One conductor has to link a surge socket and ten mains outlets, and carry 10 A past all of them. Each unit uses three, one a pole, 7 mm apart and side by side, all to the same drawing: 60,000 a year.

Datum: centre of the socket, on the line of its solder eyes; x along the row, z forward. The socket's eye is at x 6.65 for line and neutral, or -6.65 for earth. The outlets are centred at x 56.75 and every 30 mm up to 326.75. Their eyes lie 11 mm further forward, 6.65 mm before each centre for line and neutral, or after it for earth.

All eyes are 2.3 mm holes facing along x, in 0.7 mm strip, 4.8 mm wide. The outlets are lined up first, and the socket is added from the left. A supply lead is soldered on at the left end. An insulating film lies at z -4.9.

Round copper wire, 2 mm across, goes through the eyes with 0.15 mm all round for solder. At 10 A it carries 3.2 A/mm². Over its length of about 355 mm it has 0.0172 x 0.355 / 3.14 = 2 milliohms and loses 0.2 W.

The 11 mm step is made by one 45 degree crank between x 18 and 29, clear of the eyes on both sides. The long straight part can so be threaded through all ten outlets from the left, and the socket then slides over the short one. The bends have a 4 mm radius on the centre line.

The wire starts at x -14, which leaves about 7 mm before the first eye for the supply lead, and runs 3 mm past the last. That suits all three poles with one shape.

It is straightened from the coil, cranked and cut. Both ends are bevelled 0.5 mm to find the eyes. It stays bare, with 5 mm of air to the next wire and 3.6 mm to the strips on that wire.

CAD program (FreeCAD, mm):

```python
"""Bus wire. The brief's datum lies at x -126.25, z -38.1 here."""

import math
import FreeCAD as App
import Part
from FreeCAD import Vector

LENGTH = 434
CAP_TONGUE = 1.4
NAME_W, INLET_W, BREAKER_W, SURGE_W, OUTLET_W, OUTLETS = 14, 36.5, 21, 59.5, 30, 10
SKIN = 1.6
GAP = 0.2
NAME_X = -LENGTH / 2 + CAP_TONGUE + (GAP + NAME_W) / 2
INLET_X = NAME_X + (NAME_W + INLET_W) / 2
BREAKER_X = INLET_X + (INLET_W + BREAKER_W) / 2
SURGE_X = BREAKER_X + (BREAKER_W + SURGE_W) / 2
OUTLET_XS = [SURGE_X + SURGE_W / 2 + OUTLET_W * (i + 0.5) for i in range(OUTLETS)]
WELL_DEPTH = 18
OUTLET_BACK = WELL_DEPTH + SKIN
PAD_H = 1
CONTACT_Z = PAD_H - OUTLET_BACK
TAIL_EYE = 8.5
SOCKET_X = -12
SOCKET_Z = -11
BUS_D = 2
BUS_TIP = 0.5
BUS_BEND = 4
CRANK_X = SURGE_X + 6
CRANK = 45
BUS_X, BUS_END, BUS_Z = SURGE_X + SOCKET_X - 14, OUTLET_XS[-1] + 10, CONTACT_Z - TAIL_EYE

# Bare copper wire with pointed ends, through eleven tails
deep, rise_end = BUS_Z + SOCKET_Z, CRANK_X - SOCKET_Z / math.tan(math.radians(CRANK))
# Distance from each corner to where its bend starts, and its parts along the slope
setback = BUS_BEND * math.tan(math.radians(CRANK / 2))
dx, dz = setback * math.cos(math.radians(CRANK)), setback * math.sin(math.radians(CRANK))
# Middle of each bend, measured from its level end
mid_x = BUS_BEND * math.sin(math.radians(CRANK / 2))
mid_z = BUS_BEND * (1 - math.cos(math.radians(CRANK / 2)))

start = Vector(BUS_X, 0, deep)
low_in = Vector(CRANK_X - setback, 0, deep)
low_mid = low_in + Vector(mid_x, 0, mid_z)
low_out = Vector(CRANK_X + dx, 0, deep + dz)
high_in = Vector(rise_end - dx, 0, BUS_Z - dz)
high_out = Vector(rise_end + setback, 0, BUS_Z)
high_mid = high_out - Vector(mid_x, 0, mid_z)
end = Vector(BUS_END, 0, BUS_Z)

path = Part.Wire([
    Part.LineSegment(start, low_in).toShape(),
    Part.Arc(low_in, low_mid, low_out).toShape(),
    Part.LineSegment(low_out, high_in).toShape(),
    Part.Arc(high_in, high_mid, high_out).toShape(),
    Part.LineSegment(high_out, end).toShape(),
])
profile = Part.Wire([Part.makeCircle(BUS_D / 2, start, Vector(1, 0, 0))])
wire = path.makePipeShell([profile], True, False)

# The two end faces are the only flat ones
tips = [edge for face in wire.Faces if isinstance(face.Surface, Part.Plane) for edge in face.Edges]
wire = wire.makeChamfer(BUS_TIP, tips)

result = wire
Part.show(result)
```
